- Job: one of the crossed side links of a folding stretcher frame. It joins an upper pivot to a wheel axle and turns on a motor's axle halfway.
- Positions run along the link from the middle pivot; plus is toward the wheel.
- Bought flanged bushes press in at −200 (17 mm outside), 0 (19 mm) and +200 (25 mm). Their bodies are 6 mm long.
- A 6 mm locking pin passes through at −150.
- A chain guard is held by M6 screws at +100 and +135.
- When the frame is open, a 32 mm round stop touches the link's edge at +50.5. Its centre lies 28 mm off the link's centreline.
- Worst load: 1,260 N across the link at the wheel end, in its own plane.
- Outdoors, with mud and grit.
- 200 a year.

The wheel load bends this link about its middle pivot, so strength in its plane decides the section. The bushes' 6 mm bodies set the plate thickness. The stop sets the half width: 28 − 16 = 12 mm, so the bar is 24 mm wide.

Past the middle boss, 185 mm from the load, the stress is 1,260 × 185 / 576 = 405 MPa. That rules out S355. Quenched and tempered 42CrMo4 yields at 650 MPa or more.

Bosses of 28, 32 and 36 mm leave 5.5 to 6.5 mm of steel round the bushes. Radii of 15 mm blend them into the bar.

The bushes press in from the link's inner face, z = 0, so that their flanges lie between the two crossed links. The seats' 0.5 mm leads are therefore cut in that face; at z = 6 they would leave the bushes to enter over a sharp edge. The link is symmetrical about its centreline, so one shape serves both sides of the stretcher: press the bushes in from the countersunk face, and fit that face inward.

The pin hole is 6.2 mm. The guard's two holes are tapped M6 straight into the plate, on the centreline, where bending stress is lowest.

The outline is laser-cut without tooling. The bush seats are then reamed in a jig, because they set the pivot distances, and stay free of the powder coat. The pin hole and the M6 threads are masked too: 0.08 mm of coat on the hole's wall would leave the 6 mm pin only 0.04 mm of play.

The part in CadQuery (millimetres):

```python
"""Thigh outer link."""

import math
import cadquery as cq

HALF = 200  # end pivot to crossing; also the centres of the chain drive, which keep the motor clear of the tyre
LINK_W = 24
LINK_T = 6
PIVOT_BOSS, MOTOR_BOSS, AXLE_BOSS, BOSS_BLEND, EYE_LEAD = 28, 32, 36, 15, 0.5
PIVOT_D = 15
BUSHES = {15: (17, 23), 17: (19, 25), 22: (25, 32)}  # by journal: seat, flange
LOCK_PIN_AT = 50
LOCK_HOLE = 6.2
AXLE_D = 17
AXLE_SLEEVE_D = 22
GUARD_HOLES = (65, 100)
PIVOT, SLEEVE, MOTOR = [(BUSHES[d][0], boss, "ream") for d, boss in ((PIVOT_D, PIVOT_BOSS), (AXLE_SLEEVE_D, AXLE_BOSS), (AXLE_D, MOTOR_BOSS))]
M6 = (6, 0, "tap")
LOCK = (LOCK_HOLE, 0, "drill")
THIGH_OUTER = {-HALF: PIVOT, 0: MOTOR, HALF: SLEEVE, LOCK_PIN_AT - HALF: LOCK, **{HALF - x: M6 for x in GUARD_HOLES}}


def link_blank(eyes, width):
    blank = (
        cq.Workplane("XY")
        .center((min(eyes) + max(eyes)) / 2, 0)
        .rect(max(eyes) - min(eyes), width)
        .extrude(LINK_T)
    )
    for x, (_, boss, _) in eyes.items():
        if boss:
            blank = blank.union(cq.Workplane("XY").center(x, 0).circle(boss / 2).extrude(LINK_T))
    return (
        blank.edges("|Z")
        .filter(lambda e: math.isclose(abs(e.Center().y), width / 2, abs_tol=1e-4))
        .fillet(BOSS_BLEND)
    )


link = link_blank(THIGH_OUTER, LINK_W)
for x, (d, _, finish) in THIGH_OUTER.items():
    eye = link.faces("<Z").workplane(origin=(x, 0, 0))
    if finish == "ream":  # countersunk in the inner face, where the bushes enter
        link = eye.cskHole(d, d + 2 * EYE_LEAD, 90)
    else:
        link = eye.hole(d)

result = link
```
